A screw actuator's brake is packed in a steel cup. This part closes the cup and is the face that one friction disc rubs on when the load pulls. Datum: the cup's rim, z outward.

1. Cup: 50 mm outside, thread M46 × 1, 8 mm deep from the rim.
2. Friction disc: 44 mm outside, 13 mm bore. Its rubbing face must lie at z −6.5, because this sets the screw's end play.
3. The screw's 12 mm journal turns through the middle.
4. Pull of 6.8 kN in work, 9.6 kN if the arm jams.
5. It is held still by hand tool while the cup is screwed on.
6. A gear wheel runs at z 3 to 11, as near as 11.8 mm to the axis; a circlip turns at z 11.2.
7. Runs in grease. 4,000 a year.

End play depends on where the rubbing face stops, so a 1.5 mm rim seats on the cup and sets it, whatever the thread's fit. The face lies 6.5 mm below that seat.

Between rim and thread a 1.6 mm relief lets the threading tool run out. It leaves about 4.3 mm of full M46 × 1 thread. If half of that cylinder carries the load, a 9.6 kN pull gives 9,600 / (π × 45 × 4.3 / 2) = 32 MPa, which is low for 42CrMo4.

For the spanner there is a 22 mm boss, 7 mm high, with flats 19 mm apart. Its 11 mm radius passes the wheel by 0.8 mm, and it ends at z 8.5, short of the circlip. The bore of 13 mm clears the journal and matches the disc's.

It is turned from bar, and only the flats are milled.

CAD program (CadQuery, mm):

```python
"""Brake retainer. Its rim seats on the cup, which sets the end play; a spanner holds its boss while the cup is screwed on.

Here z 0 is the rubbing face; the cup's rim, the brief's datum, lies at z 6.5.
"""

import cadquery as cq

SLIP = 0.04
LINING_BORE = 13
CUP_D = 50
CUP_THREAD = 46
RETAINER_T = 8
RETAINER_RIM = 1.5
RETAINER_RELIEF = 1.6
RETAINER_NECK = 44.4
SPANNER_D, SPANNER_AF, SPANNER_H = 22, 19, 7  # the retainer's boss, for an open-ended spanner

body = cq.Workplane("XY").circle(CUP_THREAD / 2).extrude(RETAINER_T).faces("<Z").edges().chamfer(0.6)

rim = (
    cq.Workplane("XY", origin=(0, 0, RETAINER_T - RETAINER_RIM))
    .circle((CUP_D - SLIP) / 2)
    .extrude(RETAINER_RIM)
)

relief = (
    cq.Workplane("XY", origin=(0, 0, RETAINER_T - RETAINER_RIM - RETAINER_RELIEF))
    .circle(CUP_D / 2)
    .circle(RETAINER_NECK / 2)
    .extrude(RETAINER_RELIEF)
)

boss = (
    cq.Workplane("XY", origin=(0, 0, RETAINER_T))
    .circle(SPANNER_D / 2)
    .extrude(SPANNER_H)
    .intersect(
        cq.Workplane("XY", origin=(0, 0, RETAINER_T))
        .rect(2 * SPANNER_D, SPANNER_AF)
        .extrude(SPANNER_H)
    )
)

retainer = (
    body.union(rim)
    .cut(relief)
    .union(boss)
    .faces(">Z")
    .workplane(origin=(0, 0, 0))
    .hole(LINING_BORE)
)

result = retainer
```
